A 5.6 kg power strip hangs on a server rack by two of these, so 40,000 are needed a year. Each sits on the strip's flat steel back over a blind M4 nut, threaded from 0.2 to 7.3 mm below the surface, and enters a keyhole in rack sheet up to 2 mm thick: the round end is 14 mm across and the slot below it 6.5 mm wide. The strip is pushed in, drops 15 mm and is later lifted off by hand; in the worst case one hanger carries the whole weight and a 100 N downward pull on the cord, 155 N in all. There is 12 mm of free space behind the strip's back, and the room is dry.

The keyhole settles the diameters: a 13 mm head passes the 14 mm round end, and a 6.3 mm neck drops into the 6.5 mm slot. The neck is 3 mm high, so 2 mm sheet slides under the head with a millimetre to spare.

A countersunk M4 × 12 screw through the middle holds it, flush with the head, and gets 5.3 mm into the nut's thread. The countersink ends 1.1 mm above the neck, so the neck keeps its full ring of 16.7 mm²; 155 N shears that at only 9 MPa.

At this number I cold head it from C10C steel, pierce the hole and zinc plate it. The head is 2.1 times the neck's diameter, which two blows can upset. A 0.5 mm chamfer on the head's edges helps it find the hole.

CAD program (CadQuery, mm):

```python
"""Peg."""

import cadquery as cq

PEG_HEAD, PEG_NECK, PEG_HIGH, PEG_NECK_HIGH, PEG_EDGE = 13, 6.3, 6.5, 3, 0.5  # the neck enters slots cut for 1/4 inch buttons
PEG_BORE, PEG_SINK = 4.3, 9  # for ISO 10642 M4

peg = (
    cq.Workplane("XY", origin=(0, 0, PEG_NECK_HIGH))
    .circle(PEG_HEAD / 2)
    .extrude(PEG_HIGH - PEG_NECK_HIGH)
    .edges("%CIRCLE")
    .chamfer(PEG_EDGE)
    .faces("<Z")
    .workplane()
    .circle(PEG_NECK / 2)
    .extrude(PEG_NECK_HIGH)
    .faces(">Z")
    .workplane()
    .cskHole(PEG_BORE, PEG_SINK, 90)
)

result = peg
```
